- Job: close the front of an outdoor patrol robot between floor and body, round its charging plate, and carry two distance sensors.
- Datum: the front wall's outer face, on the centre plane, at floor level.
- Charging plate: 130 × 52, centred 147 up, its face 49 ahead. The wall carries it and takes the docking push.
- Sensors: 92 to each side, 147 up, looking straight ahead. Each has a nose 10 across and 4 long, then a body 18 across. Nothing may shade them.
- Tow handle: 79 wide, top 105.5 up, reaching 35.5 ahead; a hook must get at it.
- Wall: flat, 3 thick, reached with tools only from behind.
- Body shell: its lower edge is 186 up; its skin lies 30 ahead at the centre and 15 ahead at 168 out.
- Corner pieces follow this part's sides, which must lie 140 to 175 out.
- Room: 75 ahead, up to 230 high.
- Sun, rain, kicks, -25 to 50 °C. 150 a year.

Long bosses, an open recess and sensor seats in one skin suit moulding; vacuum forming could not make the bosses. ASA stands the sun, and paint matches it to the body.

The wall is 3 mm with 1° of draft, and everything draws fore and aft. A recess 7 mm deep surrounds the charging plate, whose opening leaves 0.5 mm at the sides and top, so docking loads stay on the plate. Below it a slot 168 wide and open to the floor clears the tow handle and lets a hook in.

Each sensor sits in a cone that rises 13 mm from the recess and ends 6 mm ahead of the panel's face, so no edge shades it. The hole is 10.3 for the nose and 19 behind for the body.

Four 46 mm bosses reach back to the wall for 4.2 mm thread-forming screws. Their holes are wide for the first 32 mm, so a 45 mm screw cuts thread only over its last 10. The top follows the shell with a 1 mm gap.

The model, in CadQuery:

```python
"""Nose panel.

z runs up from the floor and y rearward; the front wall's outer face, the brief's datum, lies at y = -318.
"""

import math
import cadquery as cq


def corners(x, y, centre=(0, 0)):
    return [(centre[0] + i * x, centre[1] + j * y) for i in (-1, 1) for j in (-1, 1)]


def pair(x, y=0):
    return [(-x, y), (x, y)]


def mirrored(half):
    """A whole outline or section from its right half."""
    return [(-x, y) for x, y in half[::-1] if x] + half


PILOT = {2.9: 2.3, 4.2: 3.3}  # for thread-forming screws in plastics
SHELL_WALL, SKIRT_Z = 4, 100
NOSE_Y, NOSE_BOW_X, NOSE_SWEEP = -349, 80, 0.135
END_LEAN = 0.05
BOW_BLEND = 36  # how far the upright crease at NOSE_BOW_X is eased
SHELL_GAP = 1  # from the shell to this panel
NOTCH_Z = 186
SONAR_NOSE, SONAR_BODY = 10, 18
MOULD_WALL = 3
DRAFT = 1
TAPER = math.tan(math.radians(DRAFT))
BUMPER_BACK, BUMPER_FRONT, RECESS_Y, BUMPER_Z = -318, -374, -367, 103
PANEL_FRONT = [(0, 197), (118, 198), (141, 176), (150, BUMPER_Z + 1)]  # x and z of half the outline, at the front
PANEL_BACK = [(0, 199), (126, 232), (157, 203), (168, BUMPER_Z)]  # and where it ends inside the shell
RECESS_HALF, RECESS_TOP, RECESS_R = 126, 183, 20
SLOT_HALF, SLOT_TOP = 84, 121
CONE_X, CONE_D, CONE_TIP, CONE_H = 92, 47, 15, 13
CHARGE_W = 130
CHARGE_H = 52
CHARGE_Z = SLOT_TOP + CHARGE_H / 2
PANEL_SCREWS, PANEL_BOSS = corners(112, 27, (0, 145)), 8.6
WING_HALF = 219
HEM_Z = SKIRT_Z - 20  # the formed skin runs on past its trim line
CONE_SPOTS = pair(CONE_X, CHARGE_Z)


def front(y):
    """x and z across, the normal toward the nose."""
    return cq.Workplane("XZ", origin=(0, y, 0))


def cones(y, spots, base, tip, height):
    """Cones that rise toward the nose."""
    cone = cq.Solid.makeCone(base, tip, height)
    return front(y).pushPoints(spots).eachpoint(lambda spot: cone.moved(spot), True)


def outline(y, half):
    return cq.Wire.makePolygon([cq.Vector(x, y, z) for x, z in mirrored(half)], close=True)


def nose(x, z):
    return cq.Vector(x, NOSE_Y + END_LEAN * (z - SKIRT_Z) + NOSE_SWEEP * (abs(x) - NOSE_BOW_X), z)


def skin_section(z):
    """The shell's front at one height, moved out by the gap and closed behind the panel."""
    middle = cq.Vector(0, -354 + 10 * (z - HEM_Z) / (285 - HEM_Z), z)
    bow, wing = nose(NOSE_BOW_X, z), nose(180, z)
    inner, outer = (bow - middle).normalized(), (wing - bow).normalized()
    inner_gap, outer_gap = (cq.Vector(d.y, -d.x, 0) * SHELL_GAP for d in (inner, outer))
    a = middle + (bow - middle) * 0.45 + inner_gap
    b = bow - inner * BOW_BLEND + inner_gap
    c = bow + outer * BOW_BLEND + outer_gap
    d = wing + outer_gap
    half = [
        middle - cq.Vector(0, SHELL_GAP, 0),
        a, (a + b) * 0.5, b,
        bow + (inner_gap + outer_gap) * 0.5,
        c, (c + d) * 0.5, d,
    ]
    points = mirrored([(p.x, p.y) for p in half])
    section = cq.Workplane("XY", origin=(0, 0, z)).moveTo(*points[0])
    for k in range(1, len(points), 2):  # quadratic arcs, straight between the creases
        section = section.bezier(points[k:k + 2], includeCurrent=True)
    return section.lineTo(points[-1][0], -300).lineTo(points[0][0], -300).close().val()


def panel_outline(y, half, radius, grow):
    grown = [(x + grow * bool(x), z + grow if z > CHARGE_Z else z - grow) for x, z in half]
    face = cq.Face.makeFromWires(outline(y, grown))
    rounded = [v for v in face.Vertices() if v.Z > CHARGE_Z and abs(v.X) > 1]
    return face.fillet2D(radius + grow, rounded).outerWire()


def panel_body(grow=0):
    """The bulge in the middle of the bumper, with an eased front edge; its ledge rises from the middle to both ends."""
    sink = max(-grow, 0)
    eased_edge = ((0, 3.5), (0.8, 1.5), (3, 0)) if grow >= 0 else ((sink, 1),)
    sections = [panel_outline(BUMPER_FRONT + y, PANEL_FRONT, 24, grow - less) for y, less in eased_edge]
    sections.append(panel_outline(BUMPER_BACK, PANEL_BACK, 30, grow))
    return cq.Workplane(obj=cq.Solid.makeLoft(sections, True))


def behind_bumper():
    """What the bumper leaves free: the front of the shell, but for its notch."""
    room = cq.Workplane(obj=cq.Solid.makeLoft([skin_section(150), skin_section(240)], True))
    top = NOTCH_Z - SHELL_GAP / 2
    drop = 90 * math.tan(math.radians(DRAFT / 2 + 0.1))
    notch = (
        cq.Workplane("YZ")
        .polyline([(BUMPER_FRONT, 0), (BUMPER_FRONT, top), (BUMPER_FRONT + 90, top - drop), (BUMPER_FRONT + 90, 0)])
        .close()
        .extrude(WING_HALF, both=True)
    )
    return room.cut(notch)


def recess_outline(grow):
    return (
        cq.Sketch()
        .rect(2 * (RECESS_HALF + grow), 120 + 2 * grow)
        .vertices()
        .fillet(RECESS_R + grow)
    )


def nose_body(inset=0):
    """The bulge with its recess round the charging plate and the two cones of the sonars."""
    y = BUMPER_FRONT - 1
    recess = (
        cq.Workplane("XZ", origin=(0, y + inset, RECESS_TOP - 60))
        .placeSketch(
            recess_outline(2 + 0.8 * inset),
            recess_outline(-2 + 0.8 * inset).moved(cq.Location((0, 0, y - RECESS_Y))),
        )
        .loft()
    )
    foot = RECESS_Y + SHELL_WALL * bool(inset)
    return panel_body(-inset).cut(recess).union(cones(foot, CONE_SPOTS, CONE_D / 2, CONE_TIP / 2, CONE_H))


def opening(y, grow=0):
    return outline(y, [
        (CHARGE_W / 2 + 0.5 + grow, SLOT_TOP + CHARGE_H + 0.5 + grow),
        (CHARGE_W / 2 + 0.5 + grow, SLOT_TOP + grow),
        (SLOT_HALF + grow, SLOT_TOP + grow),
        (SLOT_HALF + grow, HEM_Z - grow),
    ])


def make_nose_panel():
    panel = nose_body().cut(nose_body(MOULD_WALL)).cut(behind_bumper())
    slot = cq.Solid.makeLoft([opening(RECESS_Y - 1), opening(RECESS_Y + 59, 60 * TAPER)], True)
    panel = panel.cut(cq.Workplane(obj=slot))

    tip = RECESS_Y - CONE_H
    panel = panel.cut(front(tip).pushPoints(CONE_SPOTS).circle((SONAR_NOSE + 0.3) / 2).extrude(-SHELL_WALL))
    panel = panel.cut(front(tip + SHELL_WALL).pushPoints(CONE_SPOTS).circle((SONAR_BODY + 1) / 2).extrude(-2))

    # bosses with stepped holes
    length = BUMPER_BACK - RECESS_Y - MOULD_WALL
    return (
        panel
        .union(cones(BUMPER_BACK, PANEL_SCREWS, PANEL_BOSS / 2, PANEL_BOSS / 2 + 0.6 * TAPER * length, length + 1))
        .cut(cones(BUMPER_BACK, PANEL_SCREWS, 2.7, 2.3, length - 14))
        .cut(cones(BUMPER_BACK, PANEL_SCREWS, PILOT[4.2] / 2 + 0.4, PILOT[4.2] / 2 - 0.06, length))
    )


result = make_nose_panel()
```
